- Made 200 times a year: the pivot that holds a gas spring's rod eye beside a crawler's camera carrier.
- Datum: the carrier's side wall, outward.
- Carrier: a round recess 7 mm wide and 2.2 deep, with an M4 thread through its middle.
- Rod eye: bore 6 mm, 5 mm wide, centred at 16.5. It must turn freely.
- A lift link moves past at 22 mm; nothing may reach it, screw heads included.
- Load: 90 N across the pivot.
- Wet, with grit.

The eye hangs 16.5 mm off the wall, so the pivot is a small cantilever: 90 N × 16.5 mm = 1.5 N m. A screw by itself would flex and loosen. I put a stiff collar round it, 11 mm across and 13.85 long, which an M4 screw pulls flat against the wall. The collar sees about 12 MPa.

A 6.96 mm spigot, 2 mm long, centres the sleeve in the carrier's recess without touching its floor. Beyond the collar a 5.95 mm journal carries the eye. It is 5.3 mm long, so the eye has 0.15 mm of play on each side when the screw is tight. The sleeve ends at 19.15 mm, and a low screw head of 2.2 mm still clears the link.

All of it is turned from one piece of 303 bar, which stands the wet.

The part in CadQuery (millimetres):

```python
"""Strut head sleeve."""

import cadquery as cq

SLIP = 0.04
RUN = 0.05
END_PLAY = 0.15
STRUT_MID = 52.5
STRUT_EYE = 5
STRUT_PIN = 6
HEAD_SPIGOT = 7
CARRIER_HALF = 36

HEAD_FROM = STRUT_MID - STRUT_EYE / 2 - END_PLAY
HEAD_TO = STRUT_MID + STRUT_EYE / 2 + END_PLAY

spigot, r, collar_l, end = (HEAD_SPIGOT - SLIP) / 2, (STRUT_PIN - RUN) / 2, HEAD_FROM - CARRIER_HALF, HEAD_TO - CARRIER_HALF

collar = cq.Workplane("XY").circle(5.5).extrude(collar_l).edges("%CIRCLE").chamfer(0.3)
foot = cq.Workplane("XY").circle(spigot).extrude(-2).faces("<Z").edges().chamfer(0.3)
pin = (
    cq.Workplane("XY")
    .workplane(offset=collar_l)
    .circle(r)
    .extrude(end - collar_l)
    .faces(">Z")
    .edges()
    .chamfer(0.3)
)
sleeve = collar.union(foot).union(pin).faces("<Z").workplane(origin=(0, 0, -2)).hole(2 * 2.05)

result = sleeve
```
